- Upper half of the housing at the end of a drone's arm; it carries the motor. Datum: motor shaft, and the arm's axis as height zero; the arm lies toward -x.
- Arm tube Ø30, ending at x = -44.
- Motor above: flat foot with M3 threads at (±13, ±13), a Ø22.9 spigot 1.5 mm deep with the shaft's screw head below it, which turns and reaches 4.7 mm below the foot, leads down at (-19, 0) in a Ø10 grommet. Its bell is Ø72.
- The lower half meets this one at height zero. It holds a controller 56 x 34 mm, whose 8 x 10 mm outlet at (0, 11) rises 4.6 mm above the joint.
- Three 3.6 mm motor leads need a slack loop inside.
- Thrust 123 N upward, torque 3 N m; the motor must stay upright on the tube.
- Spray and dust. 3,000 a year.

Motor and tube both hang on this shell, so it has to grip the tube and stay light. I die cast it in A380, with 1.6 mm walls under the motor and 2 to 3° of draft.

A half sleeve reaches back to x = -90 and holds 46 mm of tube. From there to the shaft line the rim is cut back 0.4 mm, so that the screws pull the sleeve onto the tube before the rims touch. By itself this leaves a 0.4 mm slit on each side, from the tube's end to the shaft line, that would let spray and dust into the housing. I have it filled with neutral-cure silicone of the alkoxy type, which gives off only alcohol; acid from other silicones, or oxime, can attack the copper inside. A 1.5 mm bead goes on the lower half's rim, from 5 mm before the tube's end to the shaft line, and the screws squeeze it flat while it is wet. Whoever opens the housing has to cut the bead and lay a new one. A 3.2 mm hole on top takes a rivet into the tube, which stops the motor from leaning.

The top is 17 mm above the axis, which leaves 15.4 mm inside for the lead loop, but only 12.3 mm under the shaft, where the screw head turns. The three leads must be tied together and laid at the height of the joint: the bundle is 7.8 mm thick, so it then passes 8.4 mm below the head. The model has nothing yet that ties the leads or holds them there. It has a 23 mm hole for the spigot, four screw holes and a 10 mm lead hole. Four ears on the sleeve have clearance holes for screws from above. The two beside the motor are tapped for screws from below, since a 5.5 mm head would not pass the bell.

The model, in CadQuery:

```python
"""Pod top."""

import cadquery as cq


def corners(x, y, at=(0, 0)):
    return [(at[0] + i * x, at[1] + j * y) for i, j in ((1, 1), (-1, 1), (-1, -1), (1, -1))]


M3_CLEAR = 3.4
TUBE_D = 30
RIVET_D = 3.2
POD_PLAN = [(-46, 17), (-24, 25), (36, 25), (55, 22)]
POD_H, POD_WALL, POD_DRAFT, POD_CORNER, POD_EDGE = 17, 1.6, 3, 6, 3
SLEEVE_START, SLEEVE_END, SLEEVE_D, POD_RELIEF = -90, -41, 35, 0.4
EAR_D, EAR_H = 8, 6
RIVET_X = -82
SLEEVE_EARS, NOSE_EAR = [(-82, 20), (-54, 20)], (26, 28)
PILOT_D = 23
MOTOR_SPOTS, LEAD_SPOT, LEAD_D = corners(13, 13), (-19, 0), 10


def both_sides(spots):
    return [(x, side * y) for x, y in spots for side in (-1, 1)]


POD_OUTLINE = [(x, -y) for x, y in POD_PLAN] + POD_PLAN[::-1]


def pod_shell():
    """What both halves of a pod share, rim down on z = 0."""
    outline = cq.Wire.makePolygon([cq.Vector(x, y, 0) for x, y in POD_OUTLINE], close=True)
    outline = outline.fillet2D(POD_CORNER, outline.Vertices())

    room = (
        cq.Workplane("XY")
        .add(outline)
        .toPending()
        .offset2D(-POD_WALL)
        .extrude(POD_H - POD_WALL, taper=POD_DRAFT)
        .faces(">Z")
        .edges()
        .fillet(POD_EDGE - POD_WALL)
    )

    plan = (
        cq.Workplane("XY", origin=((SLEEVE_START + SLEEVE_END) / 2, 0, 0))
        .rect(SLEEVE_END - SLEEVE_START, 2 * SLEEVE_D)
        .extrude(SLEEVE_D, taper=2)
    )
    sleeve = (
        cq.Workplane("YZ", origin=(SLEEVE_START, 0, 0))
        .circle(SLEEVE_D / 2)
        .extrude(SLEEVE_END - SLEEVE_START)
        .intersect(plan)
    )

    shell = (
        cq.Workplane("XY")
        .add(outline)
        .toPending()
        .extrude(POD_H, taper=POD_DRAFT)
        .faces(">Z")
        .edges()
        .fillet(POD_EDGE)
        .union(sleeve)
    )
    for x, y in [*SLEEVE_EARS, NOSE_EAR]:
        ear = (
            cq.Workplane("XY", origin=(x, 0, 0))
            .slot2D(2 * y + EAR_D, EAR_D, 90)
            .extrude(EAR_H, taper=POD_DRAFT)
        )
        shell = shell.union(ear)

    tube = (
        cq.Workplane("XY")
        .polyline([
            (SLEEVE_START, 0),
            (SLEEVE_START, TUBE_D / 2),
            (SLEEVE_END - 2.5, TUBE_D / 2),
            (SLEEVE_END + 6, TUBE_D / 2 - 2.5),
            (SLEEVE_END + 6, 0),
        ])
        .close()
        .revolve(360, (0, 0, 0), (1, 0, 0))
    )
    return shell.cut(room).cut(tube)


def pod_top_casting():
    # The rim is relieved along the sleeve, so that the screws draw it onto the tube
    # Silicone fills the slit that this leaves between the tube's end and the shaft line
    relief = cq.Workplane("XY", origin=(SLEEVE_START / 2, 0, 0)).rect(-SLEEVE_START, 80).extrude(POD_RELIEF)
    return pod_shell().cut(relief)


def holes(d, spots, reach=60):
    return cq.Workplane("XY").pushPoints(spots).circle(d / 2).extrude(reach, both=True)


casting = pod_top_casting()
result = (
    casting
    .cut(holes(PILOT_D, [(0, 0)]))
    .cut(holes(RIVET_D, [(RIVET_X, 0)]))
    .cut(holes(LEAD_D, [LEAD_SPOT]))
    .cut(holes(M3_CLEAR, MOTOR_SPOTS + both_sides(SLEEVE_EARS)))
    .cut(holes(3, both_sides([NOSE_EAR])))
)
```
